- Protects the angle sensor at a hip or knee joint of a walking exoskeleton, and holds its circuit board down.
- Datum: centre of the board's underside; y along the leg, z outward.
- Board: 30 × 72 mm, 1.6 mm thick, 5 mm corners. It lies on a 0.5 mm insulating foil on a metal plate.
- Fixing: four M3 × 16 screws at (±7, ±32), through board and foil into the joint.
- Cable: 6.4 mm, lying on the board along x = 0. It may enter at either end or at both, and must not pull on its plug.
- Neighbours: screw heads up to 6 mm across at (±22.6, ±22.6).
- Knocks from furniture and hands; dry rooms.
- Eight a year.

At eight a year a mould is out of the question, and the inside has bosses, cable ways and grips. Printed PA12 gives all of these in one tough piece.

The shell is 34 × 76 × 11.5 mm with 1.6 mm walls. That leaves the board 0.4 mm all round and the nearest screw heads 2.6 mm. At each end a block 24 mm wide comes down onto the board, and the cable way splits it into two bosses. The screws therefore clamp the board itself, while the rim stays the foil's 0.5 mm clear of the plate.

Screw heads sit in pockets 4.4 mm deep, where nothing catches them. The cable way is 6.6 mm wide and runs out at both ends, so one cover suits every joint. A small bar across each way presses 0.8 mm into the cable and takes its pull.

The part in build123d (millimetres):

```python
"""Encoder cover. Its four bosses clamp board and foil to the joint's metal plate, and its rim stays the foil's thickness clear; a cable leaves between them at each end."""

from build123d import *

CLEAR = {3: 3.4, 4: 4.5, 5: 5.5, 6: 6.6, 8: 8.4}


def corners(x, y):
    return [(i * x, j * y) for i in (-1, 1) for j in (-1, 1)]


COVER_SCREWS = corners(7, 32)
PCB_T = 1.6
COVER_W, COVER_L, COVER_H, COVER_R, COVER_WALL, COVER_BOSS, COVER_SEAT = 34, 76, 11.5, 7, 1.6, 6.4, 7.1
SENSOR_CABLE = 6.4
CABLE_GRIP = 0.8
UP = (Align.CENTER, Align.CENTER, Align.MIN)

with BuildPart() as cover:
    with BuildSketch():
        RectangleRounded(COVER_W, COVER_L, COVER_R)
    extrude(amount=COVER_H)
    fillet(cover.edges().group_by(Axis.Z)[-1], 2)
    with BuildSketch():
        RectangleRounded(COVER_W - 2 * COVER_WALL, COVER_L - 2 * COVER_WALL, COVER_R - COVER_WALL)
    extrude(amount=COVER_H - COVER_WALL, mode=Mode.SUBTRACT)
    x, y = COVER_SCREWS[-1]
    with BuildSketch(Plane.XY.offset(PCB_T)):
        with Locations(*corners(0, y + 0.5)[:2]):
            RectangleRounded(2 * x + 10, 9, 2)
    extrude(amount=COVER_H - COVER_WALL - PCB_T)
    with BuildSketch(Plane.XY.offset(COVER_SEAT)):
        with Locations(*corners(x, y + 3)):
            SlotCenterToCenter(6, COVER_BOSS, rotation=90)
    extrude(amount=COVER_H, mode=Mode.SUBTRACT)
    with Locations(*COVER_SCREWS):
        Hole(CLEAR[3] / 2, COVER_H)
    with BuildSketch(Plane.XZ):
        SlotCenterToCenter(2 * PCB_T + SENSOR_CABLE + 0.4, SENSOR_CABLE + 0.2, rotation=90)
    extrude(amount=COVER_L, both=True, mode=Mode.SUBTRACT)
    with Locations((0, -y, PCB_T + SENSOR_CABLE - CABLE_GRIP), (0, y, PCB_T + SENSOR_CABLE - CABLE_GRIP)):  # cord grips
        Box(SENSOR_CABLE + 0.2, 2, 2, align=UP)

result = cover.part
```
